A drone's landing leg swings up and down on this part, through 65 degrees, twice a flight.

Datum: the middle of the hinge, on its axis. Two plates, each 4 mm thick, stand with their inner faces 10 mm either side and have 8 mm holes. The leg between them runs on two bronze bushes with 8.02 mm bores, which lie from 4.2 to 9.9 mm either side of the middle.

The worst landing, on one foot of a forked leg, twists the hinge: each plate takes 2.4 kN vertically, in opposite directions, and 1.25 kN horizontally. The hinge isn't sealed, and rain and grit reach it. The workshop must be able to take the leg out with hand tools. Two hinges per aircraft, 120 a year.

Bending decides the material. The two forces on a plate combine to 2.7 kN, and from the plate's middle to the bush's middle is 5 mm, which makes 13.5 N m. On a 7.96 mm pin, with 49.5 mm³ of section modulus, that is 270 MPa. Soft austenitic stainless would take a set at that. Quenched and tempered 420 does not, resists rust and gives the bushes a hard surface.

The pin is turned from bar, with an 11 mm head at one end and a groove for an E-clip at the other, so it comes out without a press. Head and clip are 28.2 mm apart over 28 mm of plates and leg, so nothing binds. The groove cuts the pin to 6 mm, but it lies outside the plates, where there is no bending. A chamfered end helps it through the bushes.

The model, in OpenSCAD:

```openscad
// Pivot pin. Turned from quenched and tempered bar; a 2 g landing on the front feet alone bends it to 270 MPa.
//
// The origin lies on the axis under the head, and the pin runs toward -z; the middle of the hinge is at z = -14.

$fn = 96;

CHEEK_GAP = 20;
SIDE_T = 4;
PIN_D = 8;
PIN_HEAD_D = 11;

PIN_GRIP = CHEEK_GAP + 2 * SIDE_T + 0.2;
CLIP_GROOVE_D = 6;
CLIP_T = 0.7;

pin = PIN_D / 2 - 0.02;
groove = CLIP_GROOVE_D / 2;
head = PIN_HEAD_D / 2;
end = -PIN_GRIP - 2.4;

rotate_extrude()
    polygon([
        [0, end],
        [pin - 0.4, end],
        [pin, end + 0.4],
        [pin, -PIN_GRIP - CLIP_T - 0.1],
        [groove, -PIN_GRIP - CLIP_T - 0.1],
        [groove, -PIN_GRIP],
        [pin, -PIN_GRIP],
        [pin, 0],
        [head, 0],
        [head, 1.1],
        [head - 0.4, 1.5],
        [0, 1.5]
    ]);
```
